- Job: left half of the fuselage shell of a 2.9 kg vertical take-off drone. It meets the right half on the centre plane, Y 0. X runs aft from the nose, Z up from the ground.
- Nose cap: 1 mm wall, slides on from the front and ends at X 86.
- Structural side panel, 2 mm thick: inner face 47 mm from the centre, within X 122 to 408 and Z 111 to 208. It carries the wing and gear loads.
- Wing joiners, 11.9 and 9.9 mm, cross at X 290 and X 365, Z 193. The wing's root plates start 64 mm out.
- Tail boom, 20 mm, leaves aft at Z 180, in a collar 24 mm across and 16 mm long.
- Landing gear seat: 62 x 60 mm through the belly, centred at X 230.
- Also let into this half: the nose cap's latch, a 1.6 mm sprung leaf with a button, at Z 171; a plywood tray at Z 120 and bulkhead at X 400; a 3 mm square carbon stiffener at Z 190; two 5 mm wing pins at X 312 and X 340, Z 201; the wing's connector at X 266, Z 194.
- The bay opens upward under two hatches, with three 6 mm magnets a side. A 36 x 64 mm cooling plate for the rear speed controller lies in the belly at X 379, and the satellite receiver's cover on the back at X 451.
- The rear propeller sweeps forward to X 545, above Z 214.
- The shell sees air loads, students' knocks and sun. 3,000 a year.

Because the side panel takes the concentrated loads, the shell can be light and forgiving. I use steam-moulded EPP bead foam, which springs back after knocks.

Splitting the pod on its centre plane lets one core form the bay and most of its recesses from the seam outward. The side panel drops into a 2 mm recess. Behind it the foam is hollowed to 54 mm from the centre, which leaves about 10 mm of skin at the widest point. Lower down the side curves in, and about 5 mm is left at the hollow's rear lower corner. A hollow 2.5 mm deeper would thin the skin to 4 mm or less along its lower edge, and to about 2.7 mm at that corner. That is about one bead thick and won't fill and fuse reliably. Aft of the bay the shell is 8 mm thick.

The joiner holes are 12.2 and 10.2 mm, so the tubes don't bear on foam. An 8 mm spigot at the front sits 0.2 mm inside the nose cap's wall. The boom's collar has its own 24.1 mm seat near the tail end, which stops at X 530, ahead of the propeller.

Four tapered pegs, 7 mm across and 4 mm long, line this half up with the other while the glue sets.

The model, in build123d:

```python
"""Left pod half."""

import functools
from math import cos, radians, sin, tan
from build123d import *

CUT = Mode.SUBTRACT
FOAM_DRAFT = 1.0
EDGE = 3.2  # trailing edges of the foam
POD = [
    (9, 24, 192, 158, 176, 0.78, 0.70),
    (17, 37, 200, 146, 178, 0.84, 0.74),
    (31, 47, 208, 132, 180, 0.90, 0.78),
    (54, 55, 216, 117, 182, 0.92, 0.85),
    (86, 61, 223, 105, 185, 0.91, 0.92),
    (135, 63, 232, 100, 189, 0.88, 0.95),
    (200, 64, 239, 98, 194, 0.86, 0.95),
    (280, 64, 241, 98, 196, 0.86, 0.95),
    (350, 63, 237, 101, 195, 0.86, 0.95),
    (400, 60, 231, 110, 193, 0.86, 0.92),
    (450, 51, 220, 127, 189, 0.88, 0.84),
    (495, 36, 208, 147, 184, 0.86, 0.74),
    (530, 18, 195, 165, 180, 0.66, 0.62),
]
NOSE_LEN, NOSE_WALL, SPIGOT = 86, 1, 8
BUTTON_Z = (164, 178)
LEAF_Y, LEAF_T, LEAF_ROOT, LEAF_END = 52, 1.6, 92, 117  # butts on its pocket's end and is glued behind its root only; a button takes 4 to 7 N
BAY_Y, TUNNEL_Y, POD_WALL = 47, 44, 8
FLANK, FLANK_Y = [(130, 127), (338, 127), (385, 140), (385, 174), (168, 174), (130, 146)], 54  # hollow behind the side frame; leaves about 5 mm of skin at its rear lower corner
BELLY = [[(124, 119), (124, 110), (178, 107), (178, 119)], [(282, 119), (282, 106), (345, 108), (394, 117), (394, 140)]]  # hollows under the tray
RIM = [(112, 208), (140, 204), (171, 203), (203, 216), (240, 219), (270, 221), (345, 221), (372, 219)]
LIP_X = 92
TONGUE = 30
TONGUE_Y = 36
MAGNETS, MAGNET_Y = [(156, 203.4), (282, 221), (338, 221)], 53
DECK_AT, DECK_SLOPE, COVER_SIZE = (451, 0, 217.6), 14, (50, 56)
COOLER_AT, COOLER_SLOPE, COOLER_SIZE, COOLER_T, COOLER_LAP = (379, 0, 107.4), 10, (36, 64), 0.8, 5  # in the belly, under the rear speed controller
PLY = 2
TRAY_Z, TRAY_X = 120, (96, 362)
BULKHEAD_X = 400
FLOOR_END, KEEL_Z = TRAY_X[1] + 2, 111
FRAME = [(122, TRAY_Z), (186, TRAY_Z), (195, KEEL_Z), (265, KEEL_Z), (274, TRAY_Z), (FLOOR_END, TRAY_Z), (408, 138), (408, 204), (376, 204), (366, 208), (284, 208), (276, 204), (246, 204), (228, 184), (170, 184), (122, 150)]
POD_ROD_X, POD_ROD_LEN, POD_ROD_Z = 88, 138, 190
WING_Z, THICKNESS = 184, 0.11
ROOT_Y, ROOT_PLATE = 68, 2
NOSE_X0, NOSE_SWEEP, TAIL_X0, TAIL_SWEEP = 215, 0.058, 485.5, -0.129
SPAR_Z = 193
JOINERS = [(290, 12, 295), (365, 10, 250)]
PLUG_X = 266
PLUG_Z = 194
PLUG_FLANGE = (28, 11.4)
FLOAT = 0.5
PIN_X = (312, 340)
PIN_Z = 201
PIN_D = 5
BOOM_Z = 180
BOOM_D = 20
COLLAR_LEN = 16
STIFFENER_D = 3
GEAR_X = (199, 261)
GEAR_Y = 30


def on_y(y):
    """Sketch plane with axes X and Z, facing left."""
    return Plane((0, y, 0), (1, 0, 0), (0, -1, 0))


def on_z(z):
    return Plane.XY.offset(z)


def rect(a0, a1, b0, b1):
    return [(a0, b0), (a1, b0), (a1, b1), (a0, b1)]


def centred(a, b, length, width):
    return rect(a - length / 2, a + length / 2, b - width / 2, b + width / 2)


def sketch(corners, r=0):
    """A polygon with rounded corners that faces up."""
    face = Face(Wire.make_polygon(corners))
    if face.normal_at().Z < 0:
        face = Face(Wire.make_polygon(corners[::-1]))
    return face.fillet_2d(r, face.vertices()) if r else face


def prism(plane, corners, depth, r=0, draft=0):
    """The sketch extruded from the plane, either way, narrowing by the draft."""
    if depth < 0:
        plane, corners = Plane(plane.origin, plane.x_dir, -plane.z_dir), [(a, -b) for a, b in corners]
    face, way = sketch(corners, r), Vector(0, 0, abs(depth))
    return plane.location * (Solid.extrude_taper(face, way, draft) if draft else Solid.extrude(face, way))


def pocket(plane, corners, depth, r=0, draft=0):
    add(prism(plane, corners, depth, r, draft), mode=CUT)


def bar(start, end, d, draft=0):
    """A round bar, d across at its start, narrowing by the draft."""
    way = Vector(end) - Vector(start)
    plane = Plane(start, z_dir=way)
    if draft:
        return Solid.make_cone(d / 2, d / 2 - way.length * tan(radians(draft)), way.length, plane)
    return Solid.make_cylinder(d / 2, way.length, plane)


def boss(start, end, d, draft=0):
    add(bar(start, end, d, draft))


def bore(start, end, d, draft=0):
    add(bar(start, end, d, draft), mode=CUT)


def row_at(rows, x):
    """The section at x, on smooth curves through the rows that never overshoot them."""
    rates = [[(v - u) / (b[0] - a[0]) for u, v in zip(a, b)] for a, b in zip(rows, rows[1:])]
    slopes = [rates[0], *([2 * p * q / (p + q) if p * q > 0 else 0 for p, q in zip(a, b)] for a, b in zip(rates, rates[1:])), rates[-1]]
    k = max([0] + [i for i in range(len(rows) - 1) if rows[i][0] <= x])
    h = rows[k + 1][0] - rows[k][0]
    t = (x - rows[k][0]) / h
    return [(1 + 2 * t) * (1 - t) ** 2 * a + t * (1 - t) ** 2 * h * p + t * t * (3 - 2 * t) * b + t * t * (t - 1) * h * q for a, b, p, q in zip(rows[k], rows[k + 1], slopes[k], slopes[k + 1])]


def hull(rows, x0, x1, count, wall=0, half=None):
    """A smooth body through the rows, or what lies a wall inside it. half: "right", "upper" or "lower"."""
    wires = []
    for i in range(count + 1):
        x = x0 + (x1 - x0) * i / count
        row, ahead = row_at(rows, x), row_at(rows, x + 0.1)
        inset = [wall * (1 + ((b - a) / 0.1) ** 2) ** 0.5 for a, b in zip(row, ahead)]
        w, top, bottom, mid = row[1] - inset[1], row[2] - inset[2], row[3] + inset[3], row[4]
        lean = 0.03 if half in ("upper", "lower") else 0
        quarters = {"right": [(1, 1), (1, 0)], "upper": [(1, 1), (-1, 1)], "lower": [(1, 0), (-1, 0)], None: [(1, 1), (-1, 1), (-1, 0), (1, 0)]}[half]
        edges = []
        for side, upper in quarters:
            z, full = (top, row[5]) if upper else (bottom, row[6])
            poles = [(x, side * w, mid), (x, side * (w - lean * abs(z - mid)), mid + full * (z - mid)), (x, side * full * w, z), (x, 0, z)]
            edges.append(Edge.make_bezier(*(poles if (side > 0) == bool(upper) else poles[::-1])))
        if half:
            edges.append(Edge.make_line((x, 0, top), (x, 0, bottom)) if half == "right" else Edge.make_line((x, -w, mid), (x, w, mid)))
        wires.append(Wire(edges))
    return Solid.make_loft(wires)


DECK = Plane(DECK_AT, (cos(radians(DECK_SLOPE)), 0, -sin(radians(DECK_SLOPE))), (sin(radians(DECK_SLOPE)), 0, cos(radians(DECK_SLOPE))))
COOLER = Plane(Location(COOLER_AT, (0, -COOLER_SLOPE, 0)))


def wing_station(y):
    """y, leading edge, trailing edge and thickness of the straight-tapered panel."""
    nose, tail = NOSE_X0 + NOSE_SWEEP * y, TAIL_X0 + TAIL_SWEEP * y
    return y, nose, tail, THICKNESS * (tail - nose)


def nose_height(thick):
    return WING_Z + 0.28 * thick


def aerofoil(y, nose, tail, thick):
    """Flat-bottomed section."""
    chord, z = tail - nose, WING_Z
    front, flat = (nose, y, nose_height(thick)), (nose + 0.1 * chord, y, z)
    return Wire([
        Edge.make_bezier(front, (nose, y, z + 0.7 * thick), (nose + 0.22 * chord, y, z + 1.42 * thick), (nose + 0.62 * chord, y, z + 0.98 * thick), (tail, y, z + EDGE)),
        Edge.make_line((tail, y, z + EDGE), (tail, y, z)),
        Edge.make_line((tail, y, z), flat),
        Edge.make_bezier(flat, (nose + 0.035 * chord, y, z), (nose, y, z + 0.06 * thick), front),
    ])


def root_section(y):
    return Face(aerofoil(y, *wing_station(ROOT_Y)[1:]))


def above_rim(x0, x1):
    """All above the bay's rim between two stations."""
    rim = prism(on_y(80), [*RIM, (RIM[-1][0], 260), (RIM[0][0], 260)], 160)
    return rim & prism(on_z(190), rect(x0, x1, -90, 90), 80)


def tongue(x0, x1, half, gap=0):
    return prism(on_z(196), rect(x0 + gap, x1 - gap, gap - half, half - gap), 60, r=12 - gap)


@functools.cache
def pod_pockets():
    """What the core forms in the right half, from the seam outward."""
    seam = on_y(0)
    boom_end = POD[-1][0]
    return [
        prism(seam, [(RIM[0][0], TRAY_Z), (FLOOR_END, TRAY_Z), (BULKHEAD_X + PLY, 136), (BULKHEAD_X + PLY, 210), (RIM[-1][0], 210), (RIM[-1][0], 250), (RIM[0][0], 250)], -BAY_Y),
        prism(seam, FRAME, -BAY_Y - PLY),
        prism(seam, rect(70, 120, TRAY_Z, 210), -TUNNEL_Y),  # tunnel to the nose
        prism(seam, rect(120, 338, TRAY_Z - 3.5, TRAY_Z + 1), -38),  # room under the tray
        prism(seam, rect(GEAR_X[0] - 0.05, GEAR_X[1] + 0.05, 90, TRAY_Z), -GEAR_Y - 0.05),
        *[prism(seam, rect(70, end, BUTTON_Z[0] - 0.4, BUTTON_Z[1] + 0.4), -LEAF_Y - LEAF_T - relief) for end, relief in ((LEAF_END, 0), (LEAF_ROOT, 0.5))],
        prism(seam, rect(POD_ROD_X - 0.1, POD_ROD_X + POD_ROD_LEN + 0.1, POD_ROD_Z - 1.55, POD_ROD_Z + 1.55), -BAY_Y - STIFFENER_D),
        tongue(LIP_X, 150, 44),
        tongue(340, RIM[-1][0] + TONGUE, TONGUE_Y),
        prism(seam, [(BULKHEAD_X, 142), (440, 146), (484, 164), (484, 196), (440, 207), (BULKHEAD_X, 209)], -24, r=4, draft=FOAM_DRAFT),
        prism(DECK.offset(5), centred(0, 0, 34, 30), -30),
        prism(COOLER.offset(COOLER_T), centred(0, 0, COOLER_SIZE[0] + 0.4, COOLER_SIZE[1] + 0.4), -12),
        prism(COOLER, centred(0, 0, COOLER_SIZE[0] - 2 * COOLER_LAP, COOLER_SIZE[1] - 2 * COOLER_LAP), 14),
        prism(seam, rect(440, 454, 110, 150), -11, draft=FOAM_DRAFT),  # cooling air leaves here
        bar((470, 0, BOOM_Z), (boom_end + 1, 0, BOOM_Z), BOOM_D + 0.4),
        bar((boom_end - 4 - COLLAR_LEN, 0, BOOM_Z), (boom_end - 4, 0, BOOM_Z), BOOM_D + 4.1),
    ]


@functools.cache
def pod_half():
    with BuildPart() as part:
        add(hull(POD, NOSE_LEN, POD[-1][0], 18, half="right"))
        add(hull(POD, NOSE_LEN - SPIGOT, NOSE_LEN + 2, 2, NOSE_WALL + 0.2, "right"))
        extrude(root_section(ROOT_Y - 2 * ROOT_PLATE), 36, dir=(0, -1, 0))  # wing root fairing
        add(above_rim(RIM[0][0], RIM[-1][0]), mode=CUT)
        for cut in pod_pockets():
            add(cut, mode=CUT)
        add(hull(POD, 407.5, 503, 5, POD_WALL, "right"), mode=CUT)
        pocket(on_y(BAY_Y), FLANK, BAY_Y - FLANK_Y, r=4, draft=FOAM_DRAFT)
        for hollow in BELLY:
            pocket(on_y(0), hollow, -38, draft=FOAM_DRAFT)
        pocket(DECK, centred(0, 0, COVER_SIZE[0] + 0.4, 100), 10)
        with BuildSketch(on_y(BAY_Y)):
            for x, d, _ in JOINERS:
                with Locations((x, SPAR_Z)):
                    Circle(d / 2 + 0.1)
            with Locations(*[(x, PIN_Z) for x in PIN_X]):
                Circle(PIN_D / 2 + 0.5)
            with Locations((PLUG_X, PLUG_Z)):
                RectangleRounded(PLUG_FLANGE[0] + 2 * FLOAT, PLUG_FLANGE[1] + 2 * FLOAT, 1)
        extrude(amount=-25, mode=CUT)
        for x, z in MAGNETS:
            bore((x, MAGNET_Y, z - 3), (x, MAGNET_Y, z + 2), 6.1)
    return part.part


POD_KEYS = [(108, 111.5), (188, 107), (272, 107), (401, 124)]  # pegs across the seam

with BuildPart() as part:
    add(pod_half().mirror(Plane.XZ))
    for x, z in POD_KEYS:
        boss((x, 0, z), (x, 4, z), 7, draft=5)

result = part.part
```
